The coarse basket of a pool cleaner's filter has a window in each side wall. Leaves and grit must stay in the basket, while silt passes on to a 60 micron filter outside it. Design the filter sheet for one such window; the basket will be moulded onto it in PP.

With the window's lower front corner as origin, its corners are (0, 0), (6.9, 0), (109.1, 137.5) and (0, 137.5) mm. Ribs 5 mm wide cross the window. The flat, 2 mm thick wall continues for at least 8 mm beyond every edge.

The basket carries up to 1 kg of wet dirt and is hosed out after each run. The sheet has to survive molten plastic round its edge, then years of chlorine. The two sides of the basket are mirror images, and 60,000 sheets are needed a year.

To share the work with a 60 micron filter, this sheet should be clearly coarser. I take a woven polyester of 150 microns, which holds grit and leaves and lets silt through. The weave is 0.3 mm thick, so it lies within the 2 mm wall and leaves most of it as solid plastic.

The outline follows the window with a 3 mm border on every side. The moulded wall grips the fabric there, and the border stays well within the 8 mm of flat wall. The ribs across the window hold it as well, so the dirt's weight isn't carried by the border alone.

The result is a four-sided sheet 143.5 mm high, 118 mm wide at the top and 11.4 mm at the bottom. Corners are rounded by 3 mm, so no loose point folds over in the mould.

A flat outline needs only a steel-rule die. The sheet has no front or back, so turned over it fits the other side.

CAD program (CadQuery, mm):

```python
"""Coarse side mesh, flat on z = 0: x runs toward the rear, y up the wall. The window's lower front corner lies at (-57.3, 31.5)."""

import math
import cadquery as cq

DRAFT = 1
BASKET_FLOOR = 35
BASKET_KNEE = 222
BASKET_FRONT = -70
BASKET_HEEL = -52
BASKET_REAR = 87
BASKET_WALL, MESH_T, NEST = 2, 0.3, 6.5  # the meshes are woven polyester, of 150 microns in the coarse basket and 60 in the fine one


def lean(height, draft=DRAFT):
    return abs(height) * math.tan(math.radians(draft))


SLOPE = math.atan2(BASKET_KNEE - BASKET_FLOOR, BASKET_REAR - BASKET_HEEL)


def basket_front(z, depth=0):
    return BASKET_FRONT - lean(z - BASKET_FLOOR, 0.6) + depth - (NEST - BASKET_WALL - 0.4) * (depth >= NEST)


def basket_back(z, depth=0):
    return min(BASKET_HEEL + (z - BASKET_FLOOR) / math.tan(SLOPE) - depth / math.sin(SLOPE), BASKET_REAR - depth + lean(z - BASKET_KNEE))


def side_outline(depth, less):
    low, high, edge = 22 + depth + less, 172 - less, 8 + less
    return [(basket_front(100, depth) + edge, low), (basket_back(BASKET_FLOOR + low, depth + less) - 10, low), (basket_back(BASKET_FLOOR + high, depth + less) - 10, high), (basket_front(100, depth) + edge, high)]


depth = NEST

result = (
    cq.Workplane("XY")
    .polyline(side_outline(depth, 0))
    .close()
    .extrude(MESH_T)
    .edges("|Z")
    .fillet(3)
)
```
